A robot cleaner finds its dock with a single infrared receiver that looks straight up. This piece hangs above it in a dark dome that lets infrared through, and must turn level beams from all round down onto it. Heights are from the floor, on the dome's axis.

- Receiver's lens: 4 across, top at 78.4.
- Beams arrive level, between about 83 and 88.
- A spigot of 3.0 diameter comes down from the dome and ends at 86.5.
- The dome's inside is a sphere of radius 7.8 about height 82.5; stay within it.
- No load but its own weight and the shocks of carriage; indoor use.
- 60,000 a year.

Turning a level beam straight down takes a mirror at 45 degrees, and doing so from every side makes it a cone with its point down. The tip is at 83.3 and the rim, of radius 4.5, at 87.8, so it covers the band in which the beams come, though only its lowest 2 mm sends level beams straight onto the lens. A rim 0.8 mm thick ends at 88.6, where the dome's inside still clears it by about 0.2 mm.

The surface matters more than strength. I mould it in ABS in a polished tool and chrome it. The gate is on the back, off the mirror.

A bore of 3.15 mm, 2.1 deep, takes the spigot with a drop of adhesive; its chamfer leads the spigot in. The bore could break into the cone if it went much deeper: at its end corner 1.1 mm of plastic remains, measured square to the mirror.

CAD program (CadQuery, mm):

```python
"""Receiver cone."""

import cadquery as cq

CONE_TIP, CONE_R, SPIGOT_D, SPIGOT_END = 83.3, 4.5, 3, 86.5  # the mirror in the dome

# a mirror of 45 degrees that turns beams from all round down onto the receiver
rim = CONE_TIP + CONE_R
cone = (
    cq.Workplane("XZ")
    .polyline([(0, CONE_TIP), (CONE_R, rim), (CONE_R, rim + 0.8), (0, rim + 0.8)])
    .close()
    .revolve(360, (0, 0), (0, 1))
)

# the spigot's hole, with a lead-in chamfer
cone = (
    cone.faces(">Z")
    .workplane(origin=(0, 0, 0))
    .hole(SPIGOT_D + 0.15, rim + 0.8 - SPIGOT_END)
    .faces(">Z")
    .edges(cq.selectors.RadiusNthSelector(0))
    .chamfer(0.3)
)

result = cone
```
